One end of our syringe pump's drive needs a block that holds the lead screw's thrust bearing and two guide rods, and covers the belt pulley. It stands on a gasket on a wet deck, with a 4.76 mm plate beneath.

Datum: the screw's axis at the block's inner face, 12 mm above the sole; x runs outward.
- Bearing: sealed, 19 mm outside, from x = 0 to 6.
- Pulley: 22 mm across its flanges, from x = 7.5 to 23.5. Its belt drops through a deck slot of 8 × 32 mm, centred on x = 19, y = −4.
- Rods: 6 mm, at y = ±30 on the axis's height, reaching x = 9.25. They must be locked.
- The deck is flat to x = 26.3.

A stall at the far end of travel pushes the bearing outward with 300 N; when the pusher stalls against your block, the bearing is pulled inward with as much. Water, solvents and 70% ethanol must not get in from above. Fixings are reached only from below. Quantity: 1,000 a year.

Bearing and rods must be parallel, so all three bores open from the inner face and can be machined in one set-up. The block is milled from 6061 aluminium, 25.5 × 84 × 26 mm, and anodised black with the fits masked.

A pocket of 16.8 × 32 mm, 24 mm deep, opens downward. It leaves a 2 mm roof over the pulley, so spills stay out. Its 5 mm corners suit a cutter of up to 10 mm.

The bearing's seat is 18.99 mm wide and 6 mm deep. Behind it a 1.2 mm shoulder takes the outward stall: 300 / (π × 19 × 1.2) = 4 MPa in shear. The inward one rests on the press fit and retaining compound: 300 / (π × 19 × 6) = 0.8 MPa, to be tested.

The rod bores are blind, 10.5 mm deep, with M4 set screws from below. Two M4 fixing threads lie beyond the rods' ends, two between rods and bearing. The stall tips the block with 3.6 N m; the inner pair, 19.5 mm from the outer edge, could hold that alone with 92 N each.

The part in CadQuery (millimetres):

```python
"""End block.

Origin: on the sole at the inner face, 12 mm below the screw's axis. z points up; outward is -x here, so the brief's x changes sign.
"""

import cadquery as cq

DEPTH = 84
AXIS_H = 12
END_L = 25.5
END_H = 26
END_R = 4
ROD_D = 6
ROD_Y = 30
ROD_BORE_L = 10.5
ROD_LOCK = 5
BEARING_SEAT = 18.99
BEARING_L = 6
BEARING_RELIEF = 16
BELT_POCKET, BELT_POCKET_X, BELT_POCKET_H, POCKET_R = (16.8, 32), -15.6, 24, 5
END_SCREWS = [(x, s * y) for x, y in ((-19, 31), (-6, 21)) for s in (-1, 1)]
TAP_DEPTH = 11


def block_bores(way, screws):
    """Bearing seat, rod bores, their set screws and the fixing screws of a block that lies toward way from x = 0."""
    axis = cq.Workplane("YZ", origin=(0, 0, AXIS_H))
    seat = axis.circle(BEARING_SEAT / 2).extrude(way * BEARING_L)
    relief = axis.circle(BEARING_RELIEF / 2).extrude(way * (BEARING_L + 2))
    rods = (
        cq.Workplane("YZ", origin=(0, 0, AXIS_H))
        .pushPoints([(-ROD_Y, 0), (ROD_Y, 0)])
        .circle(ROD_D / 2)
        .extrude(way * ROD_BORE_L)
    )
    taps = (
        cq.Workplane("XY")
        .pushPoints([*screws, (way * ROD_LOCK, -ROD_Y), (way * ROD_LOCK, ROD_Y)])
        .circle(2)
        .extrude(TAP_DEPTH)
    )
    return seat.union(relief).union(rods).union(taps)


belt_pocket = (
    cq.Workplane("XY", origin=(BELT_POCKET_X, 0, 0))
    .box(*BELT_POCKET, BELT_POCKET_H, centered=(True, True, False))
    .edges("|Z")
    .fillet(POCKET_R)
)

block = (
    cq.Workplane("YZ", origin=(0, 0, END_H / 2))
    .rect(DEPTH, END_H)
    .extrude(-END_L)
    .edges("|X and >Z")
    .fillet(END_R)
    .cut(belt_pocket)
    .cut(block_bores(-1, END_SCREWS))
)

result = block
```
